Everything in our carton gripper hangs from one plate under the robot's tool face. Origin at the tool axis, x along the gripper.

- Tool face: six M10 threads on a 125 mm circle, the first at 30° from x, a 10 mm dowel at x = −62.5, and a centring ring of 80 mm that stands out 5.5 mm.
- Two frame rails below, 45 mm wide, at y = ±207.5, with slots for M8 nuts.
- Below, at (60, 120), a small pinion turns on a 10 mm pin. Its guide block has four holes for M6, 30 × 92 mm apart.
- Above, a signal box 46 × 90 mm at (152, −140), with two M6 holes 60 mm apart in y.
- A sensor M18 × 1 at (88, 48), looking down.

Over the rails, x = −132 to 252 is free. Gripper and carton weigh 75 kg and see 1.5 g. Annual need: 1,500.

This is a flat part with many accurate holes, so I laser-cut it from 6061-T6 plate and do all the holes in one set-up, which keeps pilot, dowel and pinion pin true to each other.

The outline is 270 × 460 mm: as wide as the frame over its rails, and long enough in x for the signal box to stand on it. Three 9 mm holes over each rail, 80 mm apart, spread the load.

Strength does not set the thickness. Half of 1,100 N at 145 mm from the bolt circle gives 550 × 145 / 16,300 = 5 MPa. I take 19.05 mm because the plate has to hold the pinion's pin, pressed into a reamed hole and free at its other end but for the guide, and because the guide's M6 threads and the sensor's M18 thread then go straight through it. The 80 mm pilot is 6 mm deep, so the ring does not bottom and the faces meet.

CAD program (FreeCAD, mm):

```python
"""Adapter plate."""

import math
import FreeCAD as App
import Part
from FreeCAD import Vector


def spokes(radius, angles):
    return [(radius * math.cos(math.radians(a)), radius * math.sin(math.radians(a))) for a in angles]


def circle(d, count, start=0):
    return spokes(d / 2, [start + 360 * k / count for k in range(count)])


def corners(u, v):
    return [(u, v), (-u, v), (-u, -v), (u, -v)]


PITCH = {3: 0.5, 4: 0.7, 5: 0.8, 6: 1, 8: 1.25, 10: 1.5, 12: 1.75, 16: 2, 20: 2.5}
LEAD = 0.8
POINT = 140
DOWEL_D = 10
TOOL_HOLES = circle(125, 6, 30)
TOOL_DOWEL_R = 62.5
TOOL_PILOT = 80
PROFILE = 45
RAIL_Y = 207.5
THICK = 19.05
FRAME_W = 2 * RAIL_Y + PROFILE
ADAPTER_HOLES = [(x, y) for x in (-70, 10, 90) for y in (-RAIL_Y, RAIL_Y)]
JAW_MID = 60
IO_X = 152
IO_HOLES = [(0, -30), (0, 30)]
JAW_PINION_Y = 120
JAW_AXLE = (10, 40)
RACK_GUIDE_HOLES = corners(15, 46)
CARTON_SENSOR = (18, -45, 12)
CARTON_SENSOR_XY = (88, 48)


def pierce(points, d, x=0, y=0):
    return [Part.makeCylinder(d / 2, THICK + 2, Vector(x + u, y + v, -1)) for u, v in points]


def core_hole(d, depth):
    """Diameter and depth of the core hole of a tapped hole."""
    pitch = PITCH[d]
    return d - pitch, depth + 2.5 * pitch


def point_of(d):
    return d / 2 / math.tan(math.radians(POINT / 2))


def blind_tap(x, y, d, depth):
    core, deep = core_hole(d, depth)
    point = point_of(core)
    return [Part.makeCylinder(d / 2, depth + 2, Vector(x, y, THICK - depth)),
            Part.makeCylinder(core / 2, deep - depth, Vector(x, y, THICK - deep)),
            Part.makeCone(0, core / 2, point, Vector(x, y, THICK - deep - point))]


casting = Part.makeBox(270, FRAME_W, THICK, Vector(-95, -FRAME_W / 2, 0))
upright = [e for e in casting.Edges if e.BoundBox.ZLength > THICK / 2]
casting = casting.makeFillet(8, upright)

rails = pierce(ADAPTER_HOLES, 9)
flange = pierce(TOOL_HOLES, 11)
dowel = pierce([(-TOOL_DOWEL_R, 0)], DOWEL_D)
pilot = [Part.makeCylinder(TOOL_PILOT / 2, 6 - LEAD, Vector(0, 0, THICK - 6)),
         Part.makeCone(TOOL_PILOT / 2, TOOL_PILOT / 2 + LEAD, LEAD, Vector(0, 0, THICK - LEAD))]
box = [tool for u, v in IO_HOLES for tool in blind_tap(IO_X + u, -140 + v, 6, 14)]
axle = pierce([(JAW_MID, JAW_PINION_Y)], JAW_AXLE[0])
guide = pierce(RACK_GUIDE_HOLES, 6, JAW_MID, JAW_PINION_Y)
sensor = pierce([CARTON_SENSOR_XY], CARTON_SENSOR[0])

part = casting
for tool in rails + flange + dowel + pilot + box + axle + guide + sensor:
    part = part.cut(tool)

result = part.removeSplitter()
Part.show(result)
```
